- The rear end of a joint motor needs a holder for its angle encoder and its power socket.
- Datum: the motor's rear face, 74 mm across; distances run rearward.
- Motor cover: a recess of 36 mm, 2 mm deep, centres this part. Four M3 threads on a 58 mm circle, at 45° to the socket.
- Encoder: 38 mm across, mounted 9 mm behind the datum, with two M3 threads on a 25 mm circle, square to the socket's direction. Its hub sits on the motor shaft; its case hangs on a spring plate, which lets it follow the shaft and only keeps it from turning.
- The encoder's hub, 14 mm across, reaches forward to the datum. Its set screw is 3 mm behind the datum, opposite the socket, and must be reached with a key after assembly.
- Socket: thread M12 × 1, 28 mm off the axis.
- Load: the encoder's 80 g and the pull of a plug.
- Low mass matters. Sixteen a year.

The encoder's hub centres it on the motor shaft, and its spring plate takes up small errors. This part keeps the case from turning and gives it a seat square to the shaft, so it is turned, from 6061-T6. A spigot of 35.96 mm enters the cover's recess. The flange behind it is 6 mm thick and 74 mm across, as wide as the motor's face.

A short boss brings the encoder's seat to 9 mm. Inside, a 32 mm bore leaves a 4 mm wall for the encoder's two screws, with room for their heads. The wall has a 16 mm hole, which clears the hub by 1 mm all round.

The socket's M12 thread goes straight through the flange, with 3 mm of metal to the rim. A 3.4 mm hole runs in from the opposite edge to the hub's set screw, so the encoder can be fixed with everything closed.

The loads are small, so two straight pockets with round ends, 4 mm deep, lighten the flange and leave a 2 mm floor.

The model, in CadQuery:

```python
"""Encoder plate. z is the motor's axis and runs forward; the datum, the motor's rear face, lies at z = -131 (REAR_Z). The socket is toward +x."""

from math import cos, radians, sin
import cadquery as cq

LEAD = 0.5                                 # lead-in chamfer
SLIP = 0.04
CLEAR = {3: 3.4, 4: 4.5, 5: 5.5, 6: 6.6, 8: 9}
POCKET = (27.5, 20, 7)
POCKET_DEPTH = 4
HUB_PILOT_R = 18
ENCODER_R = 19
ENCODER_BORE_R = 8
PLATE_R = 37
BORE_R = 16
REAR_Z = -131
ENCODER_PLATE_Z = -137
MOTOR_ENCODER_Z = -140
ENCODER_WALL = 4
HUB_SCREW_Z = 6
LEAD_HOLE = (28, 0)
MOTOR_THREAD = (12, 1)

pilot_r = HUB_PILOT_R - SLIP / 2
pilot_z = REAR_Z + 1.5
floor_z = MOTOR_ENCODER_Z + ENCODER_WALL
thickness = REAR_Z - ENCODER_PLATE_Z

# The turned section (r, z), with its chamfers
ENCODER_PLATE = [
    (ENCODER_BORE_R, MOTOR_ENCODER_Z + LEAD),
    (ENCODER_BORE_R + LEAD, MOTOR_ENCODER_Z),
    (ENCODER_R - LEAD, MOTOR_ENCODER_Z),
    (ENCODER_R, MOTOR_ENCODER_Z + LEAD),
    (ENCODER_R, ENCODER_PLATE_Z),
    (PLATE_R - LEAD, ENCODER_PLATE_Z),
    (PLATE_R, ENCODER_PLATE_Z + LEAD),
    (PLATE_R, REAR_Z - LEAD),
    (PLATE_R - LEAD, REAR_Z),
    (pilot_r, REAR_Z),
    (pilot_r, pilot_z - LEAD),
    (pilot_r - LEAD, pilot_z),
    (BORE_R, pilot_z),
    (BORE_R, floor_z),
    (ENCODER_BORE_R, floor_z),
]

plate = cq.Workplane("XZ").polyline(ENCODER_PLATE).close().revolve(360, (0, 0, 0), (0, 1, 0))

rear = cq.Workplane("XY", origin=(0, 0, REAR_Z))
plate_holes = rear.polarArray(29, 45, 360, 4).circle(CLEAR[3] / 2).extrude(-thickness)
lead_hole = rear.pushPoints([LEAD_HOLE]).circle(MOTOR_THREAD[0] / 2).extrude(-thickness)

encoder_holes = (
    cq.Workplane("XY", origin=(0, 0, MOTOR_ENCODER_Z))
    .pushPoints([(0, 12.5), (0, -12.5)])
    .circle(CLEAR[3] / 2)
    .extrude(ENCODER_WALL)
)

# the way to the hub's set screw
screw_hole = (
    cq.Workplane("YZ", origin=(-PLATE_R, 0, MOTOR_ENCODER_Z + HUB_SCREW_Z))
    .circle(CLEAR[3] / 2)
    .extrude(PLATE_R)
)

r, half, width = POCKET
pocket_y = r * cos(radians(half))
pockets = (
    rear.pushPoints([(0, pocket_y), (0, -pocket_y)])
    .slot2D(2 * r * sin(radians(half)) + 2 * width, 2 * width)
    .extrude(-POCKET_DEPTH)
)

result = (
    plate.cut(plate_holes)
    .cut(lead_hole)
    .cut(encoder_holes)
    .cut(screw_hole)
    .cut(pockets)
)
```
